A robot gripper lifts plastic microplates of up to 0.3 kg between two aluminium fingers, each pressing with 12 N. The gripping end of a finger is a bar 6.35 mm thick, 9 mm high and 50 mm long, and its smooth metal would let a plate slip. Design a soft cover for the gripping face that also shields the finger's end, which passes close to other labware. The opening between bare fingers is 122 mm, and the widest plate is 85.5 mm. When the gripper is drawn up, its open fingers stand on both sides of the pipette's shroud, which is 117.8 mm wide and centred between them. Disinfectant and germicidal light reach the part, so it may be a replaceable item. Production needs 300 a year, two to a machine.

Each pad carries half the plate, 1.5 N, from a 12 N grip. A friction coefficient of 0.13 is enough, which rubber on plastic exceeds well. Nitrile rubber stands wiping, but it ages under ultraviolet, so the pad is bonded on and replaced when it hardens.

The pad is an L. Its long leg covers 44 mm of the gripping face and is 1.5 mm thick, so it gives little and takes only 3 mm from the opening. The 119 mm left clears the shroud by 0.6 mm on each side, so a pad over 2.1 mm thick would strike it. The short leg wraps the finger's end with 3 mm of rubber.

The L is cut as a profile from 8 mm sheet, so no mould is needed. The sheet's thickness becomes the pad's height, 0.5 mm inside each edge of the bar.

The part in CadQuery (millimetres):

```python
"""Finger pad. Covers the gripping face and the tip."""

import cadquery as cq

plate_6 = 6.35
pad_t = 1.5

result = (
    cq.Workplane("XY")
    .polyline([(-44, 0), (0, 0), (0, -plate_6), (3, -plate_6), (3, pad_t), (-44, pad_t)])
    .close()
    .extrude(8 / 2, both=True)
)
```
